- Seals a cable hood on the flat seat of a motor's end bell, to IP54.
- Datum: middle of the hood; x across the motor, y rearward.
- Hood: rim 35 x 19 mm. It stands on two round feet, 5.2 mm across, at x = ±13.5 mm, which hold the rim 1.2 mm off the seat. A screw passes through each foot. The rim is 1.6 mm wide. Round each foot the hood's underside is solid, 8.3 mm across and out to the side, so the rim also runs inside the feet. In the front wall a 9 mm notch for the cable is open below and filled by a rubber grommet.
- Bell: seat 38 mm wide and 20 mm long. A round-ended window for the cable, 16 x 10 mm, is centred at y = 2 mm. The cable passes it with its crimp ring on, 9 mm across flats. The holes for the hood's two screws are blind.
- Workshop dust, splashes and some oil.
- 10,000 a year.

With a fixed 1.2 mm gap, thickness sets the squeeze: 1.5 mm sheet is pressed by 20%. Nitrile stands the oil, and a flat shape comes straight off a steel-rule die.

The outline is 36.5 x 19.6 mm, a little past the hood's rim on every side, so a slightly shifted gasket still lies under the whole rim. The opening is 15.4 x 9.4 mm. It overhangs the window by 0.3 mm all round and covers the milled edge, over which the cable's cores pass. The gasket is threaded on from the cable's free end, over the crimp ring: 9.4 mm clears the ring's 9 mm flats by 0.4 mm, and its corners lie along the opening.

The two feet don't get closed holes but notches, 5.4 mm wide and open to the side. The screws then stand outside the seal, and water that creeps down a thread stays outside. About 3 mm of rubber is left between notch and window, and the hood presses the 1.5 mm of it next to the notch. The notches end in a half round of 2.7 mm radius, which leaves no inner corner to tear from. The outer corners at their mouths are rounded by 0.5 mm.

The part in FreeCAD (millimetres):

```python
"""Hood gasket."""

import FreeCAD as App
import Part
from FreeCAD import Vector

WINDOW, WINDOW_Z = (16, 10), 12  # the power cable passes it with its crimp ring
HOOD_W = 35
HOOD_L = 19
HOOD_SCREW_X = 13.5
HOOD_Z = 10  # middle of the hood on the rear bell
GASKET_T = 1.5
HOOD_FOOT_D = 5.2


def slot(x, y, spacing, width):
    """A slot along x through the gasket, with the given spacing of its end centres."""
    a, r = spacing / 2, width / 2
    wire = Part.Wire([
        Part.LineSegment(Vector(x - a, y - r, 0), Vector(x + a, y - r, 0)).toShape(),
        Part.Arc(Vector(x + a, y - r, 0), Vector(x + a + r, y, 0), Vector(x + a, y + r, 0)).toShape(),
        Part.LineSegment(Vector(x + a, y + r, 0), Vector(x - a, y + r, 0)).toShape(),
        Part.Arc(Vector(x - a, y + r, 0), Vector(x - a - r, y, 0), Vector(x - a, y - r, 0)).toShape(),
    ])
    return Part.Face(wire).extrude(Vector(0, 0, GASKET_T))


def upright(edge):
    return abs(edge.CenterOfMass.z - GASKET_T / 2) < 1e-5


width, length = HOOD_W + 1.5, HOOD_L + 0.6
gasket = Part.makeBox(width, length, GASKET_T, Vector(-width / 2, -length / 2, 0))
gasket = gasket.makeFillet(1, [e for e in gasket.Edges if upright(e)])

window_w, window_l = WINDOW[0] - 0.6, WINDOW[1] - 0.6  # overhangs the window's milled edge
gasket = gasket.cut(slot(0, WINDOW_Z - HOOD_Z, window_w - window_l, window_l))

# The screws stand outside the seal
foot_d = HOOD_FOOT_D + 0.2
for side in (1, -1):
    gasket = gasket.cut(slot(side * (HOOD_SCREW_X + 3), 0, 6, foot_d))

# The sharp corners where the screw slots open at the sides
corners = [e for e in gasket.Edges if upright(e)
           and abs(abs(e.CenterOfMass.x) - width / 2) < 1e-5
           and abs(abs(e.CenterOfMass.y) - foot_d / 2) < 1e-5]
gasket = gasket.makeFillet(0.5, corners)

result = gasket
Part.show(result)
```
